Please design the pressure tube of an air cylinder. A piston with 50 mm seals slides in it, at up to 12 bar and 1 m/s. Two end caps close it, with 72 mm between their faces.

Measured from each end face, a cap's 49.9 mm spigot enters 5.5 mm. Its O-ring, 2 mm cord on a 46.8 mm groove floor, lies 1.6 to 4.3 mm deep. Four M8 screws on a 46.5 mm square reach 16.8 mm in and clamp with 8.75 kN each.

Users slide in magnetic switches for T-slots 5.0 to 5.3 mm at the mouth and 6.5 mm inside. On three sides the caps leave ways open for them, 7.3 to 14.7 mm either side of centre and beyond 26 mm from the axis. Stay inside the caps' 64 mm square. Indoor use, damp, -20 to 80 °C. We need 20,000 a year.

Slots along the full length and a constant section call for an extrusion. I use 6063-T6, sawn, bored, tapped, honed and anodised.

Six slots sit 11 mm off centre with their floors 26 mm from the axis, in line with the caps' ways. They are 5.3 mm at the mouth and 6.6 mm inside. That leaves 2.4 mm to the bore at the slot's inner corner: 1.2 × 25 / 2.4 = 12.5 MPa.

The bore is honed to H9 for the seals. Each end opens to 51.7 mm over 1.5 mm. The fitted O-ring measures 46.8 + 4 = 50.8 mm, so it enters without being cut, and the cone ends before the ring's final place.

The corner holes are tapped 20 mm deep, past the screws' 16.8 mm. Counting half of π × 8 × 16.8 mm as metal, the threads carry 8,750 / 211 = 41 MPa in shear. The outside is 63.4 mm across.

The part in build123d (millimetres):

```python
"""Barrel. z = 0 is the middle of its length; the end faces lie at z = -36 and 36."""

import math
from build123d import *

BORE, STROKE = 50, 25
SCREW_SQUARE = 46.5
BODY_L = 106 + STROKE
CORNER = SCREW_SQUARE / 2
CORNERS = [(CORNER, CORNER), (-CORNER, CORNER), (-CORNER, -CORNER), (CORNER, -CORNER)]
SLOTTED_SIDES = (0, -90, 180)  # turned from +Y; -X has no slots, as the end caps' air ports are on that side
LEAD_IN = math.tan(math.radians(30))
M8 = 8
M8_CORE = 6.8
CAP_L = 29.5
RECESS_FLOOR = 26
BARREL_L = BODY_L - 2 * CAP_L
BARREL_W, BARREL_R = 62.6, 9.5
BAND_TOP, BAND_FROM, BAND_TO = 31.7, 15.5, 20
SLOT_AT, SLOT_MOUTH, SLOT_W, SLOT_LIP = 11, 5.3, 6.6, 1.3  # the trade's T-slot for proximity switches, 5.0 to 5.3 by 6.5
BARREL_LEAD, BARREL_THREAD_L = 1.5, 20


def section(points, plane=Plane.XZ):
    """A closed outline; on Plane.XZ it is the half section of a round piece."""
    with BuildSketch(plane) as outline:
        with BuildLine():
            Polyline(*points, close=True)
        make_face()
    return outline.sketch


def barrel_outline():
    """The extruded section, without its bore and screw channels."""
    with BuildSketch() as outline:
        RectangleRounded(BARREL_W, BARREL_W, BARREL_R)
        with PolarLocations(0, 4):
            with GridLocations(1, BAND_FROM + BAND_TO, 1, 2):
                with Locations((BAND_TOP, 0)):
                    Rectangle(2, BAND_TO - BAND_FROM, align=(Align.MAX, Align.CENTER))
        for side in SLOTTED_SIDES:
            with Locations(Rotation(0, 0, side)):
                with Locations((0, BAND_TOP)):
                    Rectangle(2 * BAND_TO, 2, align=(Align.CENTER, Align.MAX))
                with Locations((SLOT_AT, RECESS_FLOOR), (-SLOT_AT, RECESS_FLOOR)):
                    RectangleRounded(SLOT_W, BAND_TOP - SLOT_LIP - RECESS_FLOOR, 1, align=(Align.CENTER, Align.MIN), mode=Mode.SUBTRACT)
                with Locations((SLOT_AT, BAND_TOP), (-SLOT_AT, BAND_TOP)):
                    Rectangle(SLOT_MOUTH, 4 * SLOT_LIP, mode=Mode.SUBTRACT)
        lips = [v for v in outline.vertices() if abs(max(abs(v.X), abs(v.Y)) - BAND_TOP) < 0.01 and min(abs(v.X), abs(v.Y)) < BAND_FROM - 0.1]
        fillet(lips, 0.5)
    return outline.sketch


with BuildPart() as barrel:
    extrude(barrel_outline(), amount=BARREL_L / 2, both=True)
    end, r = BARREL_L / 2, BORE / 2
    mouth = r + BARREL_LEAD * LEAD_IN
    revolve(section([(0, -end), (mouth, -end), (r, BARREL_LEAD - end), (r, end - BARREL_LEAD), (mouth, end), (0, end)]), Axis.Z, mode=Mode.SUBTRACT)
    with Locations(*CORNERS):
        Hole(M8_CORE / 2)
    for face in (Plane.XY.offset(end), Plane.XY.reverse().offset(end)):
        with Locations(face), Locations(*CORNERS):
            CounterSinkHole(M8 / 2, M8 / 2 + 0.3, BARREL_THREAD_L, 60)

result = barrel.part
```
